- Steps lead from the workshop floor to the deck of a large machine tool. This part is the upright cheek at either end of the treads; 24 are needed a year.
- **Treads:** one folded sheet, 5 mm thick and 520 mm wide, welded along the cheeks' upper edges and folded 50 mm down behind them. Measured from the cheek's lower back corner, the undersides of the treads lie 895, 670, 445 and 220 mm high. The inner faces of the risers stand at 825, 1,095, 1,365 and 1,635 mm. The sheet's bends have radii of 7.5 mm inside and 12.5 mm outside.
- **Floor:** two lugs, 80 mm wide and 10 mm thick, are welded to the inner face of one cheek, centred 40 and 830 mm from the back.
- **Load:** a person with tools, 1.5 kN, who may stand right over one cheek.
- **Surroundings:** cutting oil and stray chips. The floor beneath must be reachable with a broom from the side.

The cheek has to follow the folded treads closely enough to be welded to them. A laser cuts that stepped edge in one pass, with 7.5 mm radii at the outer corners and 12.5 mm at the inner ones, so the sheet lies on it without gaps. S235 plate of 5 mm welds easily to treads of the same thickness.

Two openings at the floor, 190 mm high, let a broom in and leave three feet. Two windows above them lighten the plate. Together the cut-outs take 0.60 of 1.10 m², so at 39 kg/m² the cheek weighs about 20 kg instead of 43.

The strip under the top tread is the most heavily bent. It is 40 mm deep over a 495 mm window. With 1.5 kN in the middle it sees 1,500 x 495/4 = 186,000 N mm, or 139 MPa, even without help from the tread. S235 yields at 235 MPa.

All edges are broken by 0.3 mm, since hands reach them, and the steps are painted after welding.

CAD program (CadQuery, mm):

```python
"""Step side."""

import cadquery as cq

EDGE_BREAK = 0.3
DECK_T = 5
STEPS_X = (-1000, -170)
STEPS_TOP = 900
STEP_RUN = 270
STEP_COUNT = 4


def about(middle, size):
    return middle - size / 2, middle + size / 2


def opening(x, z, r):
    """A cutter through the plate over the spans x and z, its corners rounded by r."""
    return (
        cq.Workplane("XY")
        .box(x[1] - x[0], DECK_T, z[1] - z[0], centered=False)
        .edges("|Y")
        .fillet(r)
        .translate((x[0], 0, z[0]))
    )


def step_path(out=0):
    """The treads and risers of the steps, from the top one down."""
    path, rise = [(STEPS_X[0], STEPS_TOP + out)], STEPS_TOP / STEP_COUNT
    for k in range(STEP_COUNT):
        x = STEPS_X[1] + k * STEP_RUN + out
        path += [(x, STEPS_TOP - k * rise + out), (x, max(STEPS_TOP - (k + 1) * rise + out, 0))]
    return path


*corners, foot = step_path(-DECK_T)
side = cq.Workplane("XZ").polyline([(STEPS_X[0], 0), *corners, foot]).close().extrude(-DECK_T)
for k, (x, z) in enumerate(corners):
    corner = cq.selectors.NearestToPointSelector((x, DECK_T / 2, z))
    side = side.edges(corner).fillet((2.5 if k and k % 2 == 0 else 1.5) * DECK_T)

for span in [(STEPS_X[0] + 45, STEPS_X[1] - 45), about(350, 260)]:
    side = side.cut(opening(span, (-50, 190), 30))
for span in [(STEPS_X[0] + 45, STEPS_X[1] - 290), (STEPS_X[1] - 240, STEPS_X[1] - 45)]:
    side = side.cut(opening(span, (260, STEPS_TOP - 45), 10))

# Breaks the edges on both faces of the plate
side = side.faces("|Y").edges().chamfer(EDGE_BREAK)

# Features are dimensioned in the machine's frame; the piece's own origin is at its lower back corner, under the top tread
result = side.translate((-STEPS_X[0], 0, 0))
```
